- Backbone of a vacuum tool that a robot holds at one end.
- Datum: the robot's flange axis; distances run along the beam.
- A mounting plate, 320 mm long and 200 wide, is centred on the datum. Eight M8 screws hold the beam to it, at ±135 mm, in rows 20 and 60 mm to each side of the middle. Two 8 mm pins stand 8 mm out of it at ±135 mm, on the middle line. The tool is taken off there and must return to the same place.
- Below hang two suction boxes, each 420 mm long, centred at 450 and 990 mm.
- On the plate's side sit valves and boxes. The furthest are two ejectors side by side, 142 mm wide together, which end at 1,256 mm.
- Units must be easy to move or add.
- Load: about 45 kg centred at 720 mm, in any attitude.
- Wood dust. Up to 1,500 a year, in small lots.

Many units along one bar, each movable, call for slots instead of drilled holes. A 6063-T6 extrusion brings them along its whole length: four on each wide face and two on each side, for M8 nuts. Sawing it to length suits small lots.

The section is 160 × 80 mm, wide enough for the two ejectors. It runs from −170 to 1,330 mm, past the plate at one end and the ejectors at the other. Chambers keep it light, at about 20 kg, with a second moment of 3.5 × 10⁶ mm⁴. The 45 kg load acts 585 mm beyond the last plate screws and bends the beam by only 441 × 585³ / (3 × 69,000 × 3.5 × 10⁶) = 0.12 mm.

Two 8 mm dowel holes at ±135 mm bring the tool back to its place. Four ports at each end are tapped M8 for a cap. The beam is anodised.

CAD program (CadQuery, mm):

```python
"""Tool beam. x runs along it from the flange's axis. z runs from the flange's face toward the suction boxes, so the beam's top, which meets the plate, lies at z = 60 and its underside at z = 140."""

import math
import cadquery as cq

PITCH = {8: 1.25}


def corners(x, y):
    return [(-x, -y), (-x, y), (x, y), (x, -y)]


COVER_DOWEL_D = 8
SPACER_T, TOOL_PLATE = 35, (320, 200, 25)
BEAM, BEAM_FROM, BEAM_TO = (160, 80), -170, 1330
BEAM_TOP = SPACER_T + TOOL_PLATE[2]
T_SLOT = [(-4, 1), (-4, -4.5), (-10, -4.5), (-10, -7), (-4.5, -12.5), (4.5, -12.5), (10, -7), (10, -4.5), (4, -4.5), (4, 1)]  # slot 8
T_SLOTS = (-60, -20, 20, 60)
T_SIDE_SLOTS = (-20, 20)
BEAM_PORTS = corners(T_SLOTS[-1], T_SIDE_SLOTS[-1])
BEAM_SCREW_X = (-135, 135)
BEAM_DOWELS = [(x, 0) for x in BEAM_SCREW_X]  # the tool comes off at the beam screws, and these find its place again
CAP_T = 6
CAP_SCREW_M, CAP_SCREW_LENGTH = 8, 20
TAP_DEPTH = math.ceil(CAP_SCREW_LENGTH - CAP_T + 1.5 * PITCH[CAP_SCREW_M])


def spin(angle):
    return cq.Location((0, 0, 0), (0, 0, 1), angle)


def beam_section():
    width, height = BEAM
    slots = [spin(a) * cq.Location((x, height / 2, 0)) for a in (0, 180) for x in T_SLOTS]
    slots += [spin(a) * cq.Location((x, width / 2, 0)) for a in (90, 270) for x in T_SIDE_SLOTS]
    return (
        cq.Sketch()
        .rect(width, height)
        .vertices()
        .chamfer(2)
        .reset()
        .push(slots)
        .polygon([*T_SLOT, T_SLOT[0]], mode="s")
        .reset()
        .push(BEAM_PORTS)
        .circle((8 - PITCH[8]) / 2, mode="s")
        .reset()
        .push([(-27, 0), (27, 0)])
        .rect(50, 46, mode="s")
        .reset()
        .push([(x, y) for x in (-40, 0, 40) for y in (-31.5, 31.5)])
        .rect(13, 9, mode="s")
        .reset()
        .push([(-66, 0), (66, 0)])
        .rect(20, 13, mode="s")
        .reset()
    )


def beam_end(x):
    return cq.Workplane("YZ", origin=(x, 0, BEAM_TOP + BEAM[1] / 2))


beam = beam_end(BEAM_FROM).placeSketch(beam_section()).extrude(BEAM_TO - BEAM_FROM)

# Beam cap screws
for x, depth in ((BEAM_TO, -TAP_DEPTH), (BEAM_FROM, TAP_DEPTH)):
    beam = beam.cut(beam_end(x).pushPoints(BEAM_PORTS).circle(CAP_SCREW_M / 2).extrude(depth))

# Dowels
dowels = (
    cq.Workplane("XY", origin=(0, 0, BEAM_TOP))
    .pushPoints(BEAM_DOWELS)
    .circle((COVER_DOWEL_D + 0.05) / 2)
    .extrude(9)
)

result = beam.cut(dowels)
```
